- Piston of a double-acting hydraulic cylinder with a honed 50 mm bore, for up to 210 bar on either side.
- Datum: the shoulder of the piston rod. Rods are 25 or 36 mm thick; one piston should suit both.
- From the shoulder a 16 mm stud goes through the piston, with an M16 lock nut behind it.
- Seals come from stock: a double-acting ISO 7425-1 seal of 50 × 42.5 × 3.2, split guide rings 1.5 mm thick and 8.8 wide, an O-ring 16 × 2, and PTFE back-up rings 1.4 mm thick.
- No metal may touch the bore, and no oil may pass along the stud.
- Load: 41 kN pushing, 31 kN pulling.
- 18 a year.

Pushing, the piston bears on the rod's shoulder, and the thin rod leaves only about 250 mm² there. 41 kN makes 165 MPa, so I turn the piston from C45 and not from mild steel.

It is 49.6 mm across, which keeps steel 0.2 mm off the bore. Two guide rings run instead, in grooves of 46.9 × 9 mm near the ends. Within a length of 40 mm their middles stand 25 mm apart and hold the rod straight. The seal sits between them in its standard groove of 42.5 × 3.2 mm.

The 16.1 mm hole has play on the stud, and at 210 bar a bare O-ring would be squeezed into it. Pressure comes from both sides in turn, so the groove is 5.6 mm wide, for the O-ring with a back-up ring on each side. It lies 8 mm from the shoulder, away from the nut's thread.

CAD program (CadQuery, mm):

```python
"""Large piston. The nut bears on it at z = 0, and the rod's shoulder, the datum, at z = 40."""

import cadquery as cq

BORE, PISTON, STUD = 50, 40, 16
STUD_CORD, STUD_RING = 2, 8  # the O-ring between piston and rod, and its distance from the shoulder
GROOVE_STEP, GROOVE_HALF = 1.6, 0.7  # of an O-ring's groove, in cords: what it adds to the stud's diameter, and half its width
BACKUP = 1.4  # a PTFE ring to ISO 3601-4 shuts the gap behind a head's O-ring, and on both sides of a piston's


def profile(*corners):
    """Half a section about Z through corners (diameter, z), or (diameter, z, chamfer)."""
    flat, points = [cq.Vector(c[0] / 2, c[1]) for c in corners], []
    for k, corner in enumerate(corners):
        sides = (flat[k - 1], flat[(k + 1) % len(flat)])
        points += [flat[k] + (side - flat[k]).normalized() * corner[2] for side in sides] if len(corner) == 3 else [flat[k]]
    return cq.Workplane("XZ").polyline([(p.x, p.y) for p in points]).close()


def piston_rings():
    """Guide ring, seal (ISO 7425-1), guide ring: (from, to, groove diameter)."""
    middle = PISTON / 2
    return [(3, middle - 8, BORE - 3.1), (middle - 1.6, middle + 1.6, BORE - 7.5), (middle + 8, PISTON - 3, BORE - 3.1)]


d = BORE - 0.4
grooves = [corner for low, high, root in piston_rings() for corner in ((d, low), (root, low), (root, high), (d, high))]
bore, seat, middle, half = STUD + 0.1, STUD + GROOVE_STEP * STUD_CORD, PISTON - STUD_RING, GROOVE_HALF * STUD_CORD + BACKUP
piston = profile(
    (bore, 0, 0.3), (d, 0, 0.5), *grooves, (d, PISTON, 0.5), (bore, PISTON, 0.3),
    (bore, middle + half), (seat, middle + half), (seat, middle - half), (bore, middle - half),
).revolve(360, (0, 0, 0), (0, 1, 0))

result = piston
```
